The lift of a printer's bed has two upright 10 mm rods, 80 mm either side of a lead screw. Their upper ends, each with an M4 thread, need holding to the frame. Count from the screw's axis at the height of the rods' ends. The frame's rear wall is 83.5 mm behind, with M4 threads behind it at 0 and ±110 mm across, 8 mm down. The 8 mm lead screw turns freely and stands 2 mm higher than the rods.

The overhanging bed pulls the rods' ends forward with about 21 N in all. It also stops here: its 19 mm bushings may be driven up against the part with 250 N together. The print head sweeps by 9 mm above and 20 mm ahead. Yearly need: 120.

The forward pull lies in the plane of a flat plate, where even thin sheet is stiff, so one bent sheet does the job: 3 mm aluminium 5052, laser-cut, folded once and powder-coated. It is 276 mm wide and reaches 12 mm ahead of the screw's axis.

The plate lies on the rods' ends and an M4 screw goes down into each. When a bushing is driven up, it pushes on the plate right round the rod, and that screw takes the 125 N straight back into the rod. The overhang to the wall is hardly bent. Plate and button heads together stand about 5 mm high, under the head's 9 mm.

The rear edge folds down into a 20 mm leg against the wall, with three 4.5 mm holes. These are drilled after folding, because their edges lie only 1.75 mm from the bend, which would pull laser-cut holes out of shape. The play of the leg's holes lets the rods find their own line across before the screws are tightened. Fore and aft, where the leg lies against the wall, only the 4.5 mm holes over the rods give play, 0.25 mm either way. A 10 mm hole clears the lead screw by 1 mm all round.

The part in FreeCAD (millimetres):

```python
"""Z top. Holds the rods' upper ends, and is the bed's upper stop."""

import math

import FreeCAD as App
import Part
from FreeCAD import Vector

NY = Vector(0, -1, 0)
SIDES = (-1, 1)
CLEAR = {2: 2.4, 3: 3.4, 4: 4.5, 5: 5.5, 6: 6.6}
FRAME_D = 450
PROFILE = 35
SHEET, PLATE = 1.5, 3
WALL_Y = FRAME_D - PROFILE
REAR_RAIL_Z = 207
Z_ROD_D = 10
Z_ROD_X = 80
Z_Y = 330
Z_RISE = 100
Z_BUSH = (Z_ROD_D, 19, 55)
Z_FLANGE_T = 6
CARRIER_Z = 66
BEND_R = 4
Z_TOP_Z = CARRIER_Z - Z_FLANGE_T + Z_BUSH[2] + Z_RISE
Z_TOP_W, Z_TOP_FRONT, Z_TOP_LEG, Z_TOP_SCREW_X = 276, 318, 20, (-110, 0, 110)

Z_TOP_BEND = WALL_Y - SHEET - BEND_R - PLATE - Z_Y
Z_TOP_HOLES = [Vector(x, Z_TOP_BEND + BEND_R + PLATE, REAR_RAIL_Z - Z_TOP_Z) for x in Z_TOP_SCREW_X]


def z_top_section():
    """The plate, its square bend and its leg, seen from the side."""
    outer = BEND_R + PLATE
    front = Z_TOP_FRONT - Z_Y
    end = PLATE - Z_TOP_LEG

    def at(y, z):
        return Vector(-Z_TOP_W / 2, y, z)

    def on_bend(r, angle):
        a = math.radians(angle)
        return at(Z_TOP_BEND + r * math.cos(a), -BEND_R + r * math.sin(a))

    inside = [on_bend(BEND_R, a) for a in (90, 45, 0)]
    outside = [on_bend(outer, a) for a in (0, 45, 90)]
    leg_in, leg_out = at(Z_TOP_BEND + BEND_R, end), at(Z_TOP_BEND + outer, end)
    edges = [
        Part.makeLine(at(front, 0), inside[0]),
        Part.Arc(*inside).toShape(),
        Part.makeLine(inside[2], leg_in),
        Part.makeLine(leg_in, leg_out),
        Part.makeLine(leg_out, outside[0]),
        Part.Arc(*outside).toShape(),
        Part.makeLine(outside[2], at(front, PLATE)),
        Part.makeLine(at(front, PLATE), at(front, 0)),
    ]
    return Part.Face(Part.Wire(edges))


part = z_top_section().extrude(Vector(Z_TOP_W, 0, 0))

corners = [
    e for e in part.Edges
    if abs(e.CenterOfMass.y - (Z_TOP_FRONT - Z_Y)) < 0.01 and abs(e.Length - PLATE) < 0.01
]
part = part.makeFillet(4, corners)

holes = [Part.makeCylinder(CLEAR[4] / 2, PLATE + 2, Vector(s * Z_ROD_X, 0, -1)) for s in SIDES]
holes.append(Part.makeCylinder(5, PLATE + 2, Vector(0, 0, -1)))
holes += [Part.makeCylinder(CLEAR[4] / 2, PLATE + 2, p - NY, NY) for p in Z_TOP_HOLES]

result = part.cut(holes)
Part.show(result)
```
